Solder wire, 0.6 to 1.0 mm thick and soft, comes off a spool at a changing angle and has to enter a feeder in a straight line. Please design the tube that it enters.

The tube sits in a block with a 4.1 mm bore, 16 mm long, and an M3 set screw presses on it halfway. Measured along the wire from the block's spool side, the spool's rim passes 8 mm away. On the other side, the lever of a wire switch slopes across the wire's path. At rest it comes within 3 mm of the block, and the wire pushes it further away; it must move freely. The wire must not be scraped, as shavings would clog the feeder. Only the wire's light pull acts on the tube.

400 a year, two in each machine.

The block and its two neighbours leave 8 + 16 + 3 = 27 mm along the wire. The tube is 20 mm long and stands out 2 mm at each end of the block. That leaves 6 mm to the spool's rim and 1 mm to the switch lever at rest.

It is 4 mm stainless 304 tube with a 1.6 mm bore, cut and faced. The bore passes 1.0 mm wire with 0.6 mm to spare and still keeps thin wire near the centre line. Stainless steel stays smooth and resists flux, and the 1.2 mm wall takes the set screw's pressure.

The mouth on the spool side opens at 45 degrees to 3.2 mm, so wire that arrives at an angle meets a slope instead of a sharp edge. A 0.4 mm rim remains around it. The other end stays plain, because the wire leaves it straight.

The model, in build123d:

```python
"""Inlet tube."""

from build123d import *

PZ = (0, 0, 1)
NEEDLE_D = 4
WIRE_BORE = 1.6
INLET_TUBE_L, INLET_FLARE = 20, 3.2  # clear of a 76 mm spool


def turned(profile, points=((0, 0, 0),), way=PZ, mode=Mode.ADD):
    """Revolves a profile of (diameter, length) about an axis through each point."""
    solid = Solid.revolve(Face(Wire.make_polygon([(d / 2, 0, z) for d, z in profile])), 360, Axis.Z)
    add([solid.moved(Plane(p, z_dir=way).location) for p in points], mode=mode)


with BuildPart() as tube:
    turned([(WIRE_BORE, 0), (NEEDLE_D, 0), (NEEDLE_D, INLET_TUBE_L), (INLET_FLARE, INLET_TUBE_L), (WIRE_BORE, INLET_TUBE_L - (INLET_FLARE - WIRE_BORE) / 2)])

result = tube.part
```
